- Keeps the grip of a server's handle from bending when the node is carried by it.
- The grip is a steel strip, 1.2 mm thick and 20 mm deep, between two arms 265 mm apart. Its front edge is folded down and stands 3.1 mm below the strip's underside.
- The underside is flat for 259 mm between the arms' bends. The front fold's radius ends 3 mm behind the front edge; the rear edge is free.
- Load: 150 N at mid-span, up or down. The grip's steel yields at 355 MPa.
- Fingers close round it, and nothing may hang below the front fold.
- Dry indoor air, handled daily.
- Yearly need: 2,000.

150 N at the middle of 265 mm is about 9,900 N·mm. The folded strip alone has a modulus near 6 mm³, which means over 1,600 MPa. Something must fill the 3.1 mm behind the fold.

A flat bar of 3 mm does it and stays 0.1 mm above the fold's edge. Joined to the strip, the section reaches about 53 mm³ and 190 MPa. With 2 mm the stress would be some 460 MPa, above yield. A loose 3 mm bar carrying the load by itself would see 390 MPa, so the two must act as one: it is spot welded.

It measures 256 × 17 mm, starts where the fold's radius ends and stops short of the arms' bends. The material is S355 like the strip, so both weld and plate together. It is cut by laser with 2 mm corners and tumbled, because fingers touch its edges.

CAD program (CadQuery, mm):

```python
"""Handle stiffener, in place under the grip. Origin: midway between the arms, 40 behind the grip's front edge and 1.5 above the strip's underside; y points to the rear, z up."""

import cadquery as cq

HANDLE_T = 1.2
HANDLE_Z = -1.5
HANDLE_R = 1.8
HANDLE_REACH = 40
HANDLE_BACK = -20
STIFFENER_T = 3

front = HANDLE_R + HANDLE_T - HANDLE_REACH

result = (
    cq.Workplane("XY", origin=(0, (front + HANDLE_BACK) / 2, HANDLE_Z - STIFFENER_T))
    .rect(256, HANDLE_BACK - front)
    .extrude(STIFFENER_T)
    .edges("|Z")
    .fillet(2)
)
```
